Power for a sprayer's fan passes from the pump to the gearbox through a tunnel in the tank. This shaft spans the gap between two jaw couplings. Datum: its end at the gearbox.

- The couplings' elastic spiders leave 332 mm between them; the shaft mustn't enter either.
- A hub sits at each end, flush with it: 32 mm bore, 75 mm long, with a 10 × 8 × 70 mm key at its middle and a set screw.
- No bearing of its own; the couplings carry it and take up misalignment.
- Torque: 400 N m at most, when the drive's clutch slips.
- Speed: 540 rpm.
- Damp, with some spray; the hubs must come off after years.
- 25 a year.

Both hubs have the same bore and nothing else sits on the shaft, so it needs no steps. Bright 32 mm bar in C45, drawn to h9, fits the hubs as it comes. It is sawn to 332 mm and never sees a lathe.

At 400 N m, the full section carries 62 MPa in shear. The key seats are 5 mm deep; even if only a 27 mm core counts there, the stress is about 103 MPa, which C45 bears. Each key has 60 mm of straight flank and 3 mm of height in its hub: 25 kN over 180 mm² is 139 MPa.

The seats are centred 37.5 mm from each end and face the same way, so both are milled in one holding. Zinc plating keeps rust from locking the hubs on.

The model, in build123d:

```python
"""Intermediate shaft. Bright bar, h9."""

from build123d import *

X = Vector(1, 0, 0)
Z = Vector(0, 0, 1)
BASE = (Align.CENTER, Align.CENTER, Align.MIN)
FAN_Y = 150
CASE_DEPTH = 100
BLOWER_T = 12
PLATE_Y = FAN_Y + CASE_DEPTH
GEAR_HALF = 74
PILOT_H = 4
STUB_D = 32
STUB_Z = GEAR_HALF + PILOT_H + 2
STUB_L = 75
PRESS = 0.03
STUB_KEY = (10, 8, 70)
KEY_SEAT = {8: 5, 7: 4}  # depth in the shaft, by the key's height
SPLIT_Y = PLATE_Y + BLOWER_T + GEAR_HALF
COUPLING_GAP = 26
PUMP_Y = 1035
PUMP_STUB = 160
LINE_Y = (SPLIT_Y + STUB_Z + STUB_L + COUPLING_GAP, PUMP_Y - PUMP_STUB - COUPLING_GAP)


def key_seat(diameter, key, z):
    """Cuts a P9 key seat toward +X into the shaft that is being built, centred on z."""
    seat = Plane((diameter / 2 - KEY_SEAT[key[1]], 0, z), x_dir=Z, z_dir=X)
    add(seat.location * key_shape(key[0] - PRESS, diameter, key[2]), mode=Mode.SUBTRACT)


def key_shape(width, height, length):
    with BuildPart() as key:
        with BuildSketch():
            SlotOverall(length, width)
        extrude(amount=height)
    return key.part


LINE_L = LINE_Y[1] - LINE_Y[0]
LINE_KEYS = (STUB_L / 2, LINE_L - STUB_L / 2)

with BuildPart() as shaft:
    Cylinder(STUB_D / 2, LINE_L, align=BASE)
    for z in LINE_KEYS:
        key_seat(STUB_D, STUB_KEY, z)

result = shaft.part
```
